This piece closes the underside of a sensor housing and is the face that a plastic hose presses on. Resin fills the housing after the cover is laid in, and must enter and vent through it.

Datum: mid-length of the housing, z = 0 at its underside, z toward the electronics.

- Housing mouth: 67.6 × 17.6 mm, narrowing over the last 6.9 mm at each end to 15 mm. At x = −23 and 22 it narrows to 14.6 mm over a length of 7.9 mm.
- Ledges 1 mm wide at x = ±16 and ±29, from 7 mm off the centreline outward. Their height follows the cover.
- Hose seat: a V 18 mm wide, 0.8 mm deep at the centre.
- A ferrite core, 17 mm across at x = 7, has its face at z = 2.1 mm. Keep at least 0.2 mm clear for resin.
- The hose presses with 100 N at x = −23 and at x = 22.
- The field must pass through. Sealed to IP67, −20 to 60 °C.

The field must pass, so the cover is plastic. I choose injection-moulded polycarbonate, parted at the hose face with a straight pull.

Between the V's apex at 0.8 mm and the core at 2.1 mm there is 1.3 mm. A 1 mm wall leaves 0.3 mm for resin. Both faces follow the V, so the wall is even. The cured resin behind it carries the hose's pressure.

The outline follows the mouth with 0.2 mm of gap all round, which resin fills and seals. It is 67.2 mm long and 17.2 mm wide, with corners of 0.4 mm radius.

Two holes at x = ±30 serve as inlet and vent, so resin travels the whole length. They taper from about 3.7 mm at the hose face to 2.9 mm inside. The hardened plugs of resin are wider outside and hold the cover like rivets.

The model, in CadQuery:

```python
"""Cover."""

import cadquery as cq

LENGTH, WIDTH = 70, 20
END_W = 17
TAPER_L = 8
WALL = 1.2
GROOVE_XS = (-23, 22)  # for cable ties to 4.8 x 1.4
GROOVE_W = 5.5
NECK_W = 17
TROUGH_W, TROUGH_H = 18, 0.8  # a shallow V centres the housing on the hose, and keeps the hose clear of the nut on the cable plugged into the housing's end
COVER_T, COVER_GAP, COVER_R = 1, 0.2, 0.4
FILL_XYS, FILL_D, FILL_TAPER = ((-30, 4), (30, 4)), 4, 20  # inlet and vent; the resin in them rivets the cover
CORE_GAP = 0.3  # to the cover: room for the glue line and the ferrite's scatter
CORE_Z = TROUGH_H + COVER_T + CORE_GAP


def tapered(size, end, inset):
    """The housing's plan with its tapered ends, drawn in by inset."""
    half = [(-LENGTH / 2, -end / 2), (TAPER_L - LENGTH / 2, -size / 2), (LENGTH / 2 - TAPER_L, -size / 2), (LENGTH / 2, -end / 2)]
    outline = cq.Workplane("XY").polyline(half + [(-x, -y) for x, y in half]).close()
    return outline.offset2D(-inset, "intersection") if inset else outline


def make_cover():
    inset = WALL + COVER_GAP
    grooves = (
        cq.Workplane("XY")
        .pushPoints([(x, side * NECK_W) for x in GROOVE_XS for side in (-1, 1)])
        .rect(GROOVE_W + 2 * inset, NECK_W + 2 * inset)
        .extrude(CORE_Z)
    )
    plan = tapered(WIDTH, END_W, inset).extrude(CORE_Z).cut(grooves).edges("|Z").fillet(COVER_R)

    # a V-shaped sheet, COVER_T high, that lies on the hose face
    half = TROUGH_W / 2
    sheet = (
        cq.Workplane("YZ")
        .polyline([
            (-half, 0), (0, TROUGH_H), (half, 0),
            (half, COVER_T), (0, TROUGH_H + COVER_T), (-half, COVER_T),
        ])
        .close()
        .extrude(LENGTH / 2, both=True)
    )

    fills = cq.Workplane("XY").pushPoints(FILL_XYS).circle(FILL_D / 2).extrude(CORE_Z, taper=FILL_TAPER)
    return plan.intersect(sheet).cut(fills)


result = make_cover()
```
